A position switch on a swivel drive must be movable round the axis to suit the stroke. This part holds it. Datum: the face it lies on, z 0; angles start at its switch.

- Switch: round, Ø4, parallel to the axis, pushed in from behind, reaching a magnet that turns at R4.6, z 12.5. It must not fall out sideways.
- Inside stands a fixed boss, Ø17.3. The boss has a collar, Ø19.3, just below z 0, which this part keeps from lifting.
- Two M2 screws at R12.5, nominally at 63° and 243°, press clips on it at z 2.3 and z 4.2. The clips' pads are 4 mm square, their legs at R15.2.
- Setting range: −48° to +34° with the screws eased.
- The boss carries a second switch holder, 7 wide, nominally at 158°, from z 4.4 up and out to R14.7. This part is fitted after it, from behind.
- Length at most 21 mm. Indoors, 0 to 60 °C. 5,000 a year.

Rim, clip seats and switch channel come out of one mould in PA6-GF30, which stands the clips' pressure. The rim is 2.3 mm thick, with a sector raised to 4.2 for the second clip. Two arc slots, 2.3 wide and 82° long, give the setting range. At −48° the second clip's screw stands at 291° and the clip's 4 mm pad reaches to 302°, so the raised sector runs on to 304°. If it ended at 294°, 1.3 mm of the pad would hang over the step and the rest would press unevenly.

To pass the boss's own holder the ring is cut through by a gap of 7.6 mm at 158°. Once down, it turns beneath that holder with 0.2 mm to spare. The bore is 17.45, so the rim overlaps the collar by 0.9 mm and keeps it in.

The channel is 19.5 mm long overall, well past the magnet. Its C-shaped groove is cored from both ends, so with draft it only grows from Ø4.2 in the middle to 4.37 at the ends. The mouth is 3.4 at its widest, and the lips still overlap a 4 mm switch by 0.3 mm on each side.

The model, in CadQuery:

```python
"""Sensor ring. Its channel stands on +x. One clip bears on the rim, the other on the raised sector."""

import math
import cadquery as cq

MOULD_PLAY = 0.15
DRAFT = 0.6  # degrees, on mouldings
BODY_D = 29.4
SCREW_R = 12.5
CLIP_ANGLES = (135, 315)
MAGNET_ANGLE = 142
HOLDER_L, RIM_D, RIM_T, SECTOR_T, SECTOR_END = 19.5, 29.6, 2.3, 1.9, 16  # the sector carries the second clip's whole pad at -48 degrees too
BOSS_D = 17.3
CHANNEL_ANGLE, CHANNEL_W, CHANNEL_IN, CHANNEL_CORNER = 72, 7, 8.9, 0.4
GROOVE_R, GROOVE_D, GROOVE_MOUTH = 12.2, 4.2, 3.4  # C-slot for round 4 mm proximity switches: 4.2 +0.2, its lips overlap by 0.3 at least
CORE_DRAFT, CORE_FLAT = 0.5, 1.55  # of the two cores that form it
CAP_ANGLE, RING_GAP = 230, 7.6  # the second channel, and the gap by which the ring passes it
CHANNEL_NEAR, CHANNEL_FAR, SLOT_W = 36, 118, 2.3  # degrees from the magnet at mid-stroke
RING_RANGE = [MAGNET_ANGLE - lead - CHANNEL_ANGLE for lead in (CHANNEL_FAR, CHANNEL_NEAR)]
SLOPE = math.tan(math.radians(DRAFT))
CORE_SLOPE = math.tan(math.radians(CORE_DRAFT))


def polar(radius, angle):
    return radius * math.cos(math.radians(angle)), radius * math.sin(math.radians(angle))


def arc_slot(radius, width, start, end, z=0):
    """Outline of a round-ended slot along a circle about the axis."""
    inner, outer, middle = radius - width / 2, radius + width / 2, (start + end) / 2
    return (
        cq.Workplane(origin=(0, 0, z))
        .moveTo(*polar(outer, start))
        .threePointArc(polar(outer, middle), polar(outer, end))
        .tangentArcPoint(polar(inner, end), relative=False)
        .threePointArc(polar(inner, middle), polar(inner, start))
        .tangentArcPoint(polar(outer, start), relative=False)
        .close()
        .val()
    )


def flared_cut(x, length, bottom, top):
    """A cutter along +x from x, its sides leaning between two (width, z) levels."""
    (w0, z0), (w1, z1) = bottom, top
    return (
        cq.Workplane("YZ", origin=(x, 0, 0))
        .polyline([(-w0 / 2, z0), (w0 / 2, z0), (w1 / 2, z1), (-w1 / 2, z1)])
        .close()
        .extrude(length)
    )


def channel_body(inner, z, length):
    """A switch channel on +x before its slot, from the radius inner outward."""
    outline = (
        cq.Sketch()
        .push([(inner + RIM_D / 2, 0)])
        .rect(RIM_D, CHANNEL_W)
        .reset()
        .circle(BODY_D / 2, mode="i")
        .vertices("<Y or >Y")
        .fillet(CHANNEL_CORNER)
        .reset()
    )
    return cq.Workplane(origin=(0, 0, z)).placeSketch(outline).extrude(length, taper=DRAFT)


def core_outline(z, growth):
    """Section of a C-slot's core, a circle with a flat towards the mouth."""
    radius, flat = GROOVE_D / 2 + growth, CORE_FLAT + growth
    half = math.sqrt(radius**2 - flat**2)
    return (
        cq.Workplane(origin=(0, 0, z))
        .moveTo(GROOVE_R + flat, half)
        .threePointArc((GROOVE_R - radius, 0), (GROOVE_R + flat, -half))
        .close()
        .val()
    )


def c_slot(start, mouth, end):
    """Cored from both ends, so that the draft leaves the groove within its size. Its mouth is widest at the open end."""
    growth = (end - start) / 2 * CORE_SLOPE
    middle = core_outline((start + end) / 2, 0)
    lower = cq.Solid.makeLoft([core_outline(start, growth), middle], True)
    upper = cq.Solid.makeLoft([middle, core_outline(end, growth)], True)
    narrow = GROOVE_MOUTH - 2 * (end - mouth) * CORE_SLOPE
    opening = flared_cut(GROOVE_R, GROOVE_D, (narrow, mouth), (GROOVE_MOUTH, end))
    return cq.Workplane(obj=lower).union(cq.Workplane(obj=upper)).union(opening)


top, bore, gap = RIM_T + SECTOR_T, BOSS_D + MOULD_PLAY, CAP_ANGLE - CHANNEL_ANGLE
end = SECTOR_END - CHANNEL_ANGLE

ring = (
    cq.Workplane("XZ")
    .polyline([
        (bore / 2, 0),
        (RIM_D / 2, 0),
        (RIM_D / 2 - top * SLOPE, top),
        (bore / 2 + top * SLOPE, top),
    ])
    .close()
    .revolve(360, (0, 0), (0, 1))
)
low_side = (
    cq.Workplane(origin=(0, 0, RIM_T))
    .polyline([(0, 0)] + [polar(2 * RIM_D, end + k * (gap - end) / 4) for k in range(5)])
    .close()
    .extrude(SECTOR_T)
)
passage = flared_cut(
    SCREW_R - BOSS_D / 2, BOSS_D, (RING_GAP, 0), (RING_GAP + 2 * top * SLOPE, top)
).rotate((0, 0, 0), (0, 0, 1), gap)
ring = ring.cut(low_side).cut(passage)
ring = ring.union(channel_body(CHANNEL_IN, RIM_T, HOLDER_L - RIM_T))
ring = ring.cut(c_slot(0, RIM_T, HOLDER_L))
for screw in (angle - CHANNEL_ANGLE for angle in CLIP_ANGLES):
    span = screw - RING_RANGE[1], screw - RING_RANGE[0]
    slot = cq.Solid.makeLoft(
        [arc_slot(SCREW_R, SLOT_W, *span), arc_slot(SCREW_R, SLOT_W + 2 * top * SLOPE, *span, z=top)],
        True,
    )
    ring = ring.cut(cq.Workplane(obj=slot))

result = ring
```
